Beside the hood of our pool cleaner is a long well in which a leg of the carrying handle turns. We want a fixed cover over the part of the left well that the leg doesn't use. It is in plain view.

Datum: machine centre at floor level, x outward to the left (as seen from the front), y to the rear.
- The well's floor is at z = 86. Its side walls are at about x = 71 and x = 103, but the outer one curves in toward the ends, to about x = 98 at y = -60 and y = 60 and x = 90 at y = -70; stay between y = -70 and y = 60.
- Two hollow towers, 11 mm across at the top, rise to z = 97 at (89, -40) and (89.5, -6). ST2.9 screws come up through them.
- The handle pivots at y = 42, z = 110. Its toe sweeps a 29 mm radius and the leg reaches out to x = 86.

Expect knocks, full sun and chlorinated water, in which the cleaner runs fully submerged. Yearly need: 60,000.

The leg's sweep sets the plan. Its toe comes forward to y = 13, so the cover takes the full width from x = 79.5 only up to y = 12. Behind that it continues as a narrow strip from x = 87.6, some 1.5 mm outside the leg, to y = 58.

It is an ASA injection moulding for the sun: a hollow shell with 2 mm walls, open at the foot and standing on the well's floor. The top is arched along the machine with a 115 mm radius and peaks at z = 116, which stiffens it against knocks. Sides are drafted 0.6° so that it leaves the mould straight upward.

Two 6.6 mm bosses meet the towers at z = 97. Their 2.2 mm holes stop 3.2 mm short of the top surface, so no screw shows.

The honeycomb is a surface pattern: hexagons 3.6 mm across and 0.7 mm deep, which leave 1.3 mm of wall. Only one of them, the vent, goes right through.

Without a vent the cover would hold about 25 cm³ of air under water, which lifts the cleaner with some 0.25 N. So the 3.6 mm hexagon at the crown, at x = 85.8 and y = 0, goes right through the wall to let the air out. The foot is screwed down on the well's floor, where water would only seep in, so it has a notch 4 mm wide and 2 mm high at y = -56, on the side toward the hood. The notch also drains the cover when the cleaner is lifted out. Surface tension at the vent can hold back the last few millimetres of air under the crown, some 2 cm³ or 0.02 N.

CAD program (CadQuery, mm):

```python
"""Left grille, left as seen from the front. Here x runs to the right, so the part lies at negative x; y and z are as in the brief."""

import math
import cadquery as cq

RIB = 2
RIB_DRAFT = 0.6
PILOT_D = 2.2
BOSS_D = 6.6
WELL_FLOOR = 86
GRILLE_TOP, GRILLE_R, GRILLE_X, GRILLE_Y, GRILLE_NOTCH = 116, 115, (79.5, 99), (-64, 58), (87.6, 12)
GRILLE_SCREWS, GRILLE_SEAT_Z = [(89, -40), (89.5, -6)], 97
DIMPLE, DIMPLE_PITCH, DIMPLE_DEEP, DIMPLE_X = 3.6, 4.6, 0.7, 85.8
GRILLE_VENT, GRILLE_INLET_Y, GRILLE_INLET_D = (DIMPLE_X, 0), -56, 4  # the hexagon that lets the air out, and the notch in the foot that lets the water in


def tan(degrees):
    return math.tan(math.radians(degrees))


def outline(points, z, grow=0):
    """A wire at height z through anticlockwise corners (x, y, radius), moved outward by grow."""
    ring = [cq.Vector(x, y) for x, y, _ in points]
    ends = []
    for k, corner in enumerate(ring):
        a = (corner - ring[k - 1]).normalized()
        b = (ring[(k + 1) % len(ring)] - corner).normalized()
        corner = corner + cq.Vector(a.y + b.y, -a.x - b.x) * (grow / (1 + a.dot(b)))
        r = max(points[k][2] + math.copysign(grow, grow * a.cross(b).z), 0.8)
        back = r * math.tan(a.getAngle(b) / 2)
        start, end = corner - a * back, corner + b * back
        ends.append(((start.x, start.y), (end.x, end.y)))
    wire = cq.Workplane("XY", origin=(0, 0, z)).moveTo(*ends[-1][1])
    for start, end in ends:
        wire = wire.lineTo(*start).tangentArcPoint(end, relative=False)
    return wire.close().val()


def prism(points, z_wide, z_narrow, draft, grow=0):
    """The outline at z_wide, drawn in by the draft toward z_narrow."""
    wide = outline(points, z_wide, grow)
    narrow = outline(points, z_narrow, grow - abs(z_narrow - z_wide) * tan(draft))
    return cq.Workplane(obj=cq.Solid.makeLoft([wide, narrow], True))


def post(at, d, z_tip, z_root, draft=RIB_DRAFT):
    """A boss or core pin, d across at its tip."""
    length = abs(z_root - z_tip)
    return cq.Solid.makeCone(
        d / 2,
        d / 2 + length * tan(draft),
        length,
        cq.Vector(at[0], at[1], z_tip),
        cq.Vector(0, 0, z_root - z_tip),
    )


axis_z = GRILLE_TOP - GRILLE_R


def grille_body(inset):
    """A honeycomb grille's outer body, or the room in it."""
    (x0, x1), (y0, y1) = GRILLE_X, GRILLE_Y
    notch_x, notch_y = GRILLE_NOTCH
    plan = [
        (x0, y0, 2),
        (x1 - 9, y0, 6),
        (x1 - 2, -48, 30),
        (x1, 0, 300),
        (x1 - 1.5, 44, 20),
        (x1 - 4, y1, 1.5),
        (notch_x, y1, 1.5),
        (notch_x, notch_y, 1.5),
        (x0, notch_y, 2),
    ]
    r = GRILLE_R - inset
    drum = (
        cq.Workplane("XZ", origin=(0, 0, axis_z))
        .polyline([(x0 - 2, 0), (x0 - 2, 3.6 - r), (x0 + 4 + inset / 4, -r), (x1 + 3, -r), (x1 + 3, 0)])
        .close()
        .revolve(360, (0, 0, 0), (1, 0, 0))
    )
    return prism(plan, WELL_FLOOR - inset, GRILLE_TOP + 1, RIB_DRAFT, -inset).intersect(drum)


room = grille_body(RIB)
for at in GRILLE_SCREWS:
    room = room.cut(cq.Workplane(obj=post(at, BOSS_D, GRILLE_SEAT_Z, GRILLE_TOP)))

spots = [
    (DIMPLE_X + i * DIMPLE_PITCH * math.cos(math.radians(30)), (j + i % 2 / 2) * DIMPLE_PITCH)
    for i in range(3)
    for j in range(-12, 11)
]
spots = [(x, y) for x, y in spots if (x > 89 or y < 8) and (x < 93 or -50 < y < 44)]
spots.remove(GRILLE_VENT)

dimple_corners = DIMPLE / math.cos(math.radians(30))  # DIMPLE is across the flats
core = cq.Workplane("YZ", origin=(70, 0, axis_z)).circle(GRILLE_R - DIMPLE_DEEP).extrude(40)
dimples = (
    cq.Workplane("XY", origin=(0, 0, WELL_FLOOR))
    .pushPoints(spots)
    .polygon(6, dimple_corners)
    .extrude(40)
    .cut(core)
)

# here the hexagon goes right through the wall
vent = (
    cq.Workplane("XY", origin=(*GRILLE_VENT, GRILLE_TOP - 2 * RIB))
    .polygon(6, dimple_corners)
    .extrude(2 * RIB + 1)
)

inlet = (
    cq.Workplane("YZ", origin=(GRILLE_X[0] - 1, GRILLE_INLET_Y, WELL_FLOOR))
    .circle(GRILLE_INLET_D / 2)
    .extrude(RIB + 2)
)

grille = grille_body(0).cut(room).cut(dimples).cut(vent)
for x, y in GRILLE_SCREWS:
    pilot = post((x, y), PILOT_D, axis_z + math.sqrt(GRILLE_R**2 - y * y) - 3.2, GRILLE_SEAT_Z - 1)
    grille = grille.cut(cq.Workplane(obj=pilot))
grille = grille.cut(inlet)

result = grille.mirror("YZ")
```
